Between the tips of a log grapple's inner jaw, whose two cheeks stand 207 mm apart, an edge is needed that slides under logs lying on the ground and then carries them. Soil and gravel scrape along it every day. In a jam a stone caught halfway between the cheeks presses with up to 3.5 kN, of which 2.0 kN acts square to the surface. The part also ties the cheek tips together. 150 jaws are built a year.

The job needs a thin leading edge on a strip stiff enough to span the cheeks. A 6 mm S355 plate, 207 mm long and 55 mm wide, is laser-cut, bevelled along one edge and welded between the tips.

The bevel is at 30° and about 8 mm wide. It lies on the side that faces the log, so the log rides up it. A 1.5 mm land remains at the front, because a knife edge would soon roll over on gravel.

For bending I count only the 47 mm at full thickness, a modulus of 283 mm³. With its ends held fully by the welds, the strip sees 2.0 kN × 207 mm / 8 / 283 mm³ = 183 MPa against a yield of 355. Real cheeks give a little, and free ends would double the figure, so a stone at mid-span belongs in the load test.

The part in CadQuery (millimetres):

```python
"""Narrow tip plate."""

from math import radians, tan
import cadquery as cq

PLATE = 6
SIDE_PLAY = 1  # between the faces of two weldments
HOOD_HALF = 100
SHORT_BOSS = 2.5
NARROW_INSIDE = HOOD_HALF + SHORT_BOSS + SIDE_PLAY
TIP_PLATE_W = 55
TIP_PLATE_LAND = 1.5
TIP_PLATE_BEVEL = 30
inside = NARROW_INSIDE

bevel = (PLATE - TIP_PLATE_LAND) / tan(radians(TIP_PLATE_BEVEL))
result = (
    cq.Workplane("XZ")
    .polyline([(0, 0), (TIP_PLATE_W, 0), (TIP_PLATE_W, PLATE), (bevel, PLATE), (0, TIP_PLATE_LAND)])
    .close()
    .extrude(inside, both=True)
)
```
